A desktop toy robot of about 520 g stands on four of these feet, so 200,000 are needed a year. Heights are from the table.

- The upper part nests in a pocket of the robot's base. Room there: 25.3 mm across at a height of 8.5 mm, closing above that in a dome whose top is at 17.15 mm.
- The base offers a flat seat at 17.2 mm, in a recess 5.8 mm across, around a 2.9 mm hole that stands 4.5 mm from the foot's axis.
- A 2.6 x 12 mm pan-head screw comes from below. It must reach at least 5 mm beyond the base's upper face at 20 mm, because it holds the shell above as well.
- A soft grip pad closes the underside. Its plug is 17.0 mm across and reaches up to 3.6 mm; its flange is 0.8 mm thick.
- The pad must hold without glue and hide the screw.
- Expect drops from 0.9 m. The visible part should look round and friendly.

The screw length fixes the inside. With its head seated at 13.4 mm, a 12 mm screw ends at 25.4 mm, which is 5.4 mm beyond the base. An off-centre boss carries the clamping force up to the base's seat at 17.2 mm.

At 200,000 a year the foot is moulded in ABS. It is a rounded body 25 mm across and 16.2 mm high, from the pad's flange at 0.8 mm up to 17 mm, parted at its widest line so that both halves draw freely.

The pad's 17.0 mm plug is pressed into a 16.4 mm bore, and this squeeze holds it. Above the plug the bore steps in slightly and tapers at 1 degree up to the screw seat, wide enough for a screwdriver.

The gate needs a place where its stub touches nothing. A flat on the screw side, set back 0.4 mm, gives it one, and the base's pocket hides it. The price of the round outside is a wall that grows to about 4.4 mm at the waist and cools slowly.

The part in CadQuery (millimetres):

```python
"""Foot."""

import math
import cadquery as cq

DRAFT = 1
GATE_ROOM = 0.4  # a gated edge is set back by this, so that its vestige touches nothing
BOSS = 5.6
CLEAR = 2.9
FOOT_D, FOOT_H, FOOT_BORE, FOOT_SEAT_Z = 25, 17, 16.4, 13.4
FOOT_OFFSET, FOOT_BOSS_Z = 4.5, 17.2  # its screw stands off the middle, toward the body
PAD_T = 0.8
tan, sin, cos = (lambda a, f=f: f(math.radians(a)) for f in (math.tan, math.sin, math.cos))


def post(d, root, tip, x=0, draft=DRAFT):
    """A round boss or hole, d across at the tip and wider toward the root or mouth."""
    length = tip - root
    return (
        cq.Workplane("XY", origin=(x, 0, root))
        .circle(d / 2 + length * tan(draft))
        .extrude(length, taper=draft)
    )


r, mid = FOOT_D / 2, FOOT_H / 2
rim = (FOOT_BORE / 2 + 1, PAD_T)
lower_arc = cq.Edge.makeTangentArc(cq.Vector(r, mid), cq.Vector(-0.02, -1), cq.Vector(*rim))

foot = (
    cq.Workplane("XZ")
    .spline(
        [(r * cos(a), mid + mid * sin(a)) for a in range(0, 91, 15)],
        tangents=[(-0.02, 1), (-1, 0)],
    )
    .lineTo(0, PAD_T)
    .lineTo(*rim)
    .threePointArc(lower_arc.positionAt(0.5), (r, mid))
    .close()
    .revolve(360, (0, 0), (0, 1))
    .union(post(BOSS, FOOT_SEAT_Z, FOOT_BOSS_Z, FOOT_OFFSET))
    .cut(post(FOOT_BORE, PAD_T, PAD_T + 3, draft=0))
    .cut(post(FOOT_BORE - 0.4, PAD_T + 3, FOOT_SEAT_Z))
    .cut(post(CLEAR, FOOT_SEAT_Z, FOOT_H + 1, FOOT_OFFSET, draft=0))
)

# a flat for the gate, inside the base's pocket
flat = r - GATE_ROOM
gate = (
    cq.Workplane("XZ")
    .polyline([
        (flat - mid * tan(DRAFT), 0),
        (FOOT_D, 0),
        (FOOT_D, FOOT_H),
        (flat - mid * tan(DRAFT), FOOT_H),
        (flat, mid),
    ])
    .close()
    .extrude(r, both=True)
)

result = foot.cut(gate)
```
